- One of two floats of a survey catamaran; 20 a year, half port and half starboard.
- Datum: middle of the transom's top edge; x across, y forward, z up.
- Two crossbeams lie on deck at y 345 and 815, each on M6 screws at x ±42.5.
- Two hatch rings centre on y 148 and 588. Each has eight evenly spaced M4 screws on a 234 mm circle, one of them on +x, and a 191 mm spigot that enters the deck.
- A thruster bracket sits flat under the keel, on M6 screws at (0, 84) and (±22, 278).
- Cable and vent fittings on x 0: deck M16 at y 297 and M12 at y 848; keel M12 at y 250.
- Carries 15 kg normally, and 30 kg if the other float floods. Thrust is 50 N, 57 mm below the keel.
- Room: 1,450 mm long, 430 mm wide.
- Fresh water, sun, gravel landings. Fixings must not leak. Tooling money is short.

Gravel and a small tooling budget point to rotomoulded HDPE. The shape is symmetrical, so one mould makes both sides. Its 4.5 mm wall turns through 90 mm bilges, which suit even moulding.

The hull is 290 mm wide and 220 mm deep. At 70 mm draught its 14,800 mm² section, over an effective 1,040 mm, displaces 15.4 litres: the normal load. Its full volume of about 60 litres covers the flooded case. The sides run parallel for 700 mm, then curve to an 18 mm stem radius.

Every M4 and M6 fixing gets a blind pocket for a self-tapping insert. The wall continues round each pocket, so these screws open no leak path. Pocket ends are domed to keep the wall from thinning. Only the hatches, glands and vent are cut through, with 192 mm openings for the 191 mm spigots.

CAD program (build123d, mm):

```python
"""Hull."""

import math
from functools import cache
from build123d import *

HULL_HALF, FLARE = 146, 7
PARALLEL, BOW_R = 700, 1320  # straight sides, then one arc to the stem
STEM_R, CORNER_R, DECK_R = 18, 14, 10
CREASE, CREASE_STEP, RAKE = 52, (1, 4), 3  # at its crease the transom steps in, and rakes forward below
HULL_DEPTH, BILGE_R, DEADRISE = 220, 90, 8
HULL_WALL = 4.5
HATCH_Y, HATCH_CUT = (148, 588), 192
DECK_GLAND_Y = 297
KEEL_GLAND_Y, HULL_VENT_Y = 250, 848
POCKET, POCKET_DOME, BOSS_WALL, BOSS_ROOT = {4: (5.8, 13), 6: (8.4, 14.5)}, 2.5, 4.6, 2  # pockets moulded blind for the M4 and M6 inserts: across and deep
HATCH_PCD_R = 117
HATCH_SCREWS = 8
THRUSTER_Y = 170
KEEL_BOLTS = [(0, -86), (-22, 108), (22, 108)]
BEAM_Y = (345, 815)
BEAM_BOLTS = 85
UP = (0, 0, 1)
SIDES = (-1, 1)
UNDER = (Align.CENTER, Align.CENTER, Align.MAX)
CUT, FLIP = Mode.SUBTRACT, Rot(180, 0, 0)


def sin(a):
    return math.sin(math.radians(a))


def cos(a):
    return math.cos(math.radians(a))


def tan(a):
    return math.tan(math.radians(a))


def pair(pitch, at=(0, 0)):
    return [(at[0] + i * pitch / 2, at[1]) for i in SIDES]


OVERRUN = 20  # twice as far as the hull is drawn past the transom before it is cut there


def hull_section(wall):
    """The starboard half of the midship section, wall inside the skin."""
    r, centre_z = BILGE_R - wall, BILGE_R * cos(DEADRISE) - HULL_DEPTH
    centre_x = HULL_HALF + centre_z * tan(FLARE) - BILGE_R / cos(FLARE)
    sheer = (HULL_HALF - wall / cos(FLARE) - wall * tan(FLARE), -wall)
    turn = (centre_x + r * cos(FLARE), centre_z - r * sin(FLARE))
    keel = (centre_x + math.sqrt(r ** 2 - (wall - HULL_DEPTH - centre_z) ** 2), wall - HULL_DEPTH)
    with BuildSketch(Plane.XZ.offset(-PARALLEL)) as section:
        with BuildLine():
            Polyline(keel, (-10, keel[1]), (-10, -wall), sheer, turn)
            RadiusArc(turn, keel, r)
        make_face()
    return section.sketch


@cache
def hull_body(wall):
    section = hull_section(wall)
    with BuildPart() as body:
        revolve(section, axis=Axis((HULL_HALF - BOW_R, PARALLEL, 0), UP), revolution_arc=30)
        extrude(section, amount=PARALLEL + OVERRUN / 2)
        split(bisect_by=Plane.YZ, keep=Keep.TOP)
        mirror(about=Plane.YZ)
        low, (step, high) = HULL_DEPTH + OVERRUN, CREASE_STEP
        with BuildSketch(Plane.YZ):  # transom
            Polygon((-OVERRUN, OVERRUN), (wall, OVERRUN), (wall, high - CREASE), (wall + step, -CREASE), (wall + step + (low - CREASE) * tan(RAKE), -low), (-OVERRUN, -low), align=None)
        extrude(amount=2 * HULL_HALF, both=True, mode=CUT)
        size = lambda e: e.bounding_box().size
        fillet([e for e in body.edges() if e.center().Y > PARALLEL and size(e).X < 0.1 and size(e).Z > 1], STEM_R - wall)
        fillet([e for e in body.edges() if e.bounding_box().max.Y < OVERRUN and (size(e).Z > 0.1 or e.center().Z < 10 - HULL_DEPTH)], CORNER_R - wall)
        fillet(body.faces().sort_by(Axis.Z)[-1].edges(), DECK_R - wall)
    return body.part


HATCH_HOLES = [(HATCH_PCD_R * cos(a), HATCH_PCD_R * sin(a)) for a in range(0, 360, 360 // HATCH_SCREWS)]
DECK_HOLES = [(0, DECK_GLAND_Y, 16.2), (0, HULL_VENT_Y, 12.2)]
KEEL_HOLES = [(0, KEEL_GLAND_Y, 12.2)]
HULL_INSERTS = {  # by thread, each with its z out of the skin
    4: [Pos(x, y + at) for at in HATCH_Y for x, y in HATCH_HOLES],
    6: [Pos(x, y) for at in BEAM_Y for x, y in pair(BEAM_BOLTS, (0, at))] + [Pos(x, THRUSTER_Y + y, -HULL_DEPTH) * FLIP for x, y in KEEL_BOLTS],
}


@cache
def insert_room(d):
    across, depth = POCKET[d]
    with BuildPart() as room:
        Cylinder(across / 2, depth, align=UNDER)
        fillet(room.edges().sort_by(Axis.Z)[0], POCKET_DOME)  # domed, so that the wall over it doesn't thin
    return room.part


@cache
def insert_boss(d):
    """What the wall forms over a pocket's pin."""
    r, low, crown, root = POCKET[d][0] / 2 + BOSS_WALL, -POCKET[d][1] - BOSS_WALL, POCKET_DOME + HULL_WALL, BOSS_ROOT
    with BuildPart() as boss:
        with BuildSketch(Plane.XZ):
            with BuildLine():
                Polyline((r - crown, low), (0, low), (0, -1), (r + root, -1), (r + root, -HULL_WALL))
                RadiusArc((r + root, -HULL_WALL), (r, -HULL_WALL - root), -root)
                Line((r, -HULL_WALL - root), (r, low + crown))
                RadiusArc((r, low + crown), (r - crown, low), crown)
            make_face()
        revolve(axis=Axis.Z)
    return boss.part


@cache
def hull_moulding():
    """The closed moulding: no bolt passes its wall, which runs unbroken over the inserts' blind pockets."""
    with BuildPart() as moulding:
        add(hull_body(0))
        add(hull_body(HULL_WALL), mode=CUT)
        for d, places in HULL_INSERTS.items():
            with Locations(*places):
                add(insert_boss(d))
                add(insert_room(d), mode=CUT)
    return moulding.part


with BuildPart() as hull:
    add(hull_moulding())
    for height, holes in ((0, DECK_HOLES + [(0, y, HATCH_CUT) for y in HATCH_Y]), (-HULL_DEPTH, KEEL_HOLES)):
        with BuildSketch(Plane.XY.offset(height)):
            for x, y, d in holes:
                with Locations((x, y)):
                    Circle(d / 2)
        extrude(amount=2 * HULL_WALL, both=True, mode=CUT)

result = hull.part
```
